The cables of a palletizing robot enter through a duct at its foot. This part closes the duct's mouth and carries the power inlet. It must come off on site so that worn cables can be drawn out.

Measured from the middle of the mouth, which is 55 mm above the floor:
- Duct opening 139.7 wide and 63.5 high, in a flange 190 × 92 with 6 mm corners.
- Four M6 threads in the flange at ±87 across, ±25 up.
- Inlet: size 24 B panel housing, cut-out 112 × 35, four M4 screws at ±65 and ±16; its 4 mm thick rim measures 140 × 43.
- Plugs are pushed in and pulled out by hand, and boots kick the panel.
- Dusty hall, hosed floor.
- 120 a year.

A flat panel with a gasket under it does the job, so this is laser-cut S355, drilled, tapped and painted. It follows the flange's outline, 190 × 92 mm, which laps the opening by 25 mm at the ends and 14 mm above and below. Its lower edge stays 9 mm off the floor.

The thickness is 6.35 mm because the inlet's screws thread straight into the plate. An M4 × 10 through the 4 mm rim has 6 mm of thread, so there are no loose nuts behind the panel to lose on site. It also stands up to kicks without ribs.

The cut-out is 112 × 35 mm with 3 mm corners. Four 6.6 mm holes take the M6 screws. Their heads lie 12 mm beyond the inlet's rim, so the panel comes off with the inlet still on it.

Bare on the flange, the panel would leave the 406 mm round the opening unsealed, and hose water and dust could get in to the live back of the inlet. So a self-adhesive gasket of 2 mm closed-cell sponge rubber is stuck to the panel's back and comes off with it. It measures 190 × 92 mm, with a 140 × 64 mm opening and four 6.6 mm holes for the M6 screws. These are M6 × 16, set with thread lock and tightened until the rubber is about 1.4 mm thick, which leaves 8 mm of screw for the flange's threads. The rubber keeps the panel off the flange's steel, so the panel is earthed through the inlet's metal housing and its M4 screws, whose threads are kept free of paint.

The part in CadQuery (millimetres):

```python
"""Connector plate."""

import cadquery as cq

T6 = 6.35
CLEAR = {3: 3.4, 4: 4.5, 5: 5.5, 6: 6.6, 8: 9, 10: 11, 12: 13.5, 16: 17.5, 20: 22}  # screw holes


def grid(x, y, at=(0, 0)):
    return [(at[0] + i * x / 2, at[1] + j * y / 2) for i in (-1, 1) for j in (-1, 1)]


HATCH, HATCH_SCREWS = (190, 92, 6), grid(174, 50)
POWER_INLET, POWER_INLET_SCREWS = (112, 35), grid(130, 32)  # cut-out of a size 24 B bulkhead housing, EN 175301-801


def plate(width, height, radius):
    return cq.Workplane("XY").rect(width, height).extrude(T6).edges("|Z").fillet(radius)


# a 2 mm rubber gasket is stuck to its back, at z = 0
panel = (
    plate(*HATCH)
    .cut(plate(*POWER_INLET, 3))
    .cut(cq.Workplane("XY").pushPoints(POWER_INLET_SCREWS).circle(4 / 2).extrude(T6))
    .cut(cq.Workplane("XY").pushPoints(HATCH_SCREWS).circle(CLEAR[6] / 2).extrude(T6))
)

result = panel
```
